At the undriven end of a robot vacuum's brush roller, a cap has to centre the hollow core on its steel shaft and close the core's end.

Distances run outward from the core's end face, in mm. The core is 21 outside, with a 13.4 bore and three keyways, 120 degrees apart, each 2.2 wide, reaching a radius of 7.8 and running 8.5 deep. The shaft is 5 in diameter and passes right through; it is knurled from 3.6 to 6.4 and runs on into a bearing. The bearing's holder has its face at 6.7, with a round mouth 9 wide; the bearing lies in it, with its own face at 6.9. Before that, the housing's end wall stands from 4 to 6.5, with a slot 9 wide for whatever goes through it.

The roller spins at 1,200 rpm, and a jam puts 0.2 N m and about 10 N sideways on it. Expect hair and fine dust. Quantity: 60,000 a year.

Shaft and core must turn as one, so the cap grips both. I mould it in acetal, which is springy enough to be pressed over a knurl.

A plug 8 mm long enters the bore with 0.06 mm of play on the diameter, and three keys fill the keyways. It is hollow, 8.6 mm inside, which keeps its walls even. A flange of 26 mm and 2.6 mm thickness rests on the core's end and covers it.

Outside the flange an 8 mm neck runs through the wall's slot with 0.5 mm all round. It ends at 6.6 and is narrower than the mouth of the bearing's holder, so it stops against the bearing itself, 0.3 mm away, and so limits the roller's end play on this side.

The shaft's grip lies in the neck, at the knurl: a 3 mm land, 4.94 mm in diameter. Inside that the bore widens slightly as a lead-in, so the shaft starts straight.

The part in OpenSCAD (millimetres):

```openscad
// Idle cap.

$fn = 96;

DRAFT = 1;
DEEP_DRAFT = 0.6;
AXLE_D = 5;
CORE_BORE = 6.7;
CORE_KEY = [2.2, 7.8];
CAP_PLUG = 8;
CAP_NECK = 8;
eps = 0.01;

// A disc at height z0, extruded to z1; it narrows on the way by the draft.
// The lead continues the same slope behind z0.
module prism(diameter, z0, z1, taper = DRAFT, lead = 0) {
    height = abs(z1 - z0);
    translate([0, 0, z0])
        rotate([z1 < z0 ? 180 : 0, 0, 0])
            translate([0, 0, -lead])
                cylinder(h = height + lead,
                         r1 = diameter / 2 + lead * tan(taper),
                         r2 = diameter / 2 - height * tan(taper));
}

// A seat for the shaft: a drafted lead-in, then a land that grips.
module seat(diameter, mouth, floor) {
    land = floor + 3 * sign(mouth - floor);
    prism(diameter - 0.06, floor, mouth, 0, eps);
    prism(diameter - 0.04, land, mouth, -DRAFT);
}

// Keys from the axis outward, drafted on their sides and tips.
module core_keys(play = 0) {
    half = CORE_KEY[0] / 2 - play + eps * tan(DEEP_DRAFT);
    reach = CORE_KEY[1] - play + eps * tan(DEEP_DRAFT);
    inset = (CAP_PLUG + eps) * tan(DEEP_DRAFT);
    for (angle = [0, 120, 240])
        rotate([0, 0, angle])
            translate([0, 0, eps])
                rotate([180, 0, 0])
                    linear_extrude(height = CAP_PLUG + eps,
                                   scale = [1 - inset / reach, 1 - inset / half])
                        translate([0, -half])
                            square([reach, 2 * half]);
}

// Flange and keyed plug; z points outward from the core's end.
module roller_cap() {
    difference() {
        union() {
            prism(26, 0, 2.6, 2);
            prism(2 * CORE_BORE - 0.06, 0, -CAP_PLUG, DEEP_DRAFT, eps);
            core_keys(0.03);
        }
        prism(8.6, -CAP_PLUG, 0, DRAFT, eps);
    }
}

difference() {
    union() {
        roller_cap();
        prism(CAP_NECK, 2.6, 6.6, DRAFT, eps);
    }
    seat(AXLE_D, -1, 6.6);
}
```
